In the arms and legs of a small indoor robot, this bracket grips a servo from its long end and joins it to the next link, under 1.47 N m about the servo's axis or sideways to it. The case is 40.5 mm deep along the axis, 20 mm wide, and ends 30 mm from the axis; 20 mm from the axis both faces have M2 threads at ±7.25 mm, and one face has four more at 12.75 and 27.25 mm, also at ±7.25 mm. On that face a 20 mm disc turns about the axis, as little as 1 mm off the case; its edge on the case's side has a 1 mm chamfer. The next link lies square across the case's end with four M3 bolts on a 14 mm circle, at 45° to the servo's axis and centred on the case, whose heads or ends stand up to 3 mm inside. A year's robots take 8,000.

A plain U fits the job, and 8,000 a year pays for a progressive die: a 20 mm strip of 1.5 mm 5052 with two bends.

It is 40.9 mm wide inside. The 0.4 mm of play lets the case slide in, and the M2 screws then draw the cheeks onto it. The cheeks stop 10 mm short of the axis, because sheet of 1.5 mm would foul a disc only 1 mm off the case. At the cheek's outer face the disc's chamfer leaves a radial gap of 0.5 mm.

The web's outer face is 36.5 mm from the axis. That leaves 5 mm behind the servo, 2 mm more than the bolts need.

Both cheeks have the same eight screw holes round an 8 mm window, so the holder fits either way round. Two small holes near each bend are drilled after forming.

Sideways, 1.47 N m is a couple of 35 N between the cheeks. It bends the web at the bolt row to about 110 MPa, against a yield of about 190 MPa.

CAD program (CadQuery, mm):

```python
"""Servo holder: the web's outer face is z = 0, and the servo's axis runs along x at z = 36.5."""

import cadquery as cq

T = 1.5  # sheet
BEND_R = 1.5  # inside the bends
M2_HOLE, M3_HOLE = 2.4, 3.2
SPARE_HOLE = 2.5
SERVO_H = 40.5
FACE = SERVO_H / 2
FIX_X = -20
FIX_STEP = 7.25
DISC_D = 20
DISC_CIRCLE = 14
STRAP_W = 20
WEB_CENTRE_HOLE, WEB_SPARES = 6, (29, 10)
HOLDER_H, HOLDER_R, HOLDER_WINDOW = 36.5, 2, 8  # web to axis
HOLDER_ROOT_HOLE = 4.5
HOLDER_PLAY = 0.4  # of the servo between the cheeks, until their screws draw them in
CHEEK_Y = FACE + HOLDER_PLAY / 2 + T  # a cheek's outer face
DISC_ROOM = DISC_D / 2  # radius kept free for the disc


def web_holes():
    """The web's holes: four for the next link's bolts, one in the middle and four spare."""
    return (
        cq.Workplane("XY")
        .circle(WEB_CENTRE_HOLE / 2)
        .polarArray(DISC_CIRCLE / 2, 45, 360, 4)
        .circle(M3_HOLE / 2)
        .rarray(*WEB_SPARES, 2, 2)
        .circle(SPARE_HOLE / 2)
        .extrude(T)
    )


top = HOLDER_H - DISC_ROOM
inside = (
    cq.Workplane("XY", origin=(0, 0, T))
    .box(2 * (CHEEK_Y - T), STRAP_W, top - T, centered=(True, True, False))
    .edges("|Y and <Z")
    .fillet(BEND_R)
)
fixing_holes = (
    cq.Workplane("YZ", origin=(0, 0, HOLDER_H + FIX_X))
    .circle(HOLDER_WINDOW / 2)
    .extrude(CHEEK_Y + T, both=True)
    .rarray(FIX_STEP, FIX_STEP, 3, 3)
    .circle(M2_HOLE / 2)
    .extrude(CHEEK_Y + T, both=True)
)
root_holes = (
    cq.Workplane("YZ")
    .pushPoints([(FIX_STEP, HOLDER_ROOT_HOLE), (-FIX_STEP, HOLDER_ROOT_HOLE)])
    .circle(M2_HOLE / 2)
    .extrude(CHEEK_Y + T, both=True)
)

result = (
    cq.Workplane("XY")
    .box(2 * CHEEK_Y, STRAP_W, top, centered=(True, True, False))
    .edges("|Y and <Z")
    .fillet(BEND_R + T)
    .cut(inside)
    .edges("|X and >Z")
    .fillet(HOLDER_R)
    .cut(fixing_holes)
    .cut(root_holes)
    .cut(web_holes())
)
```
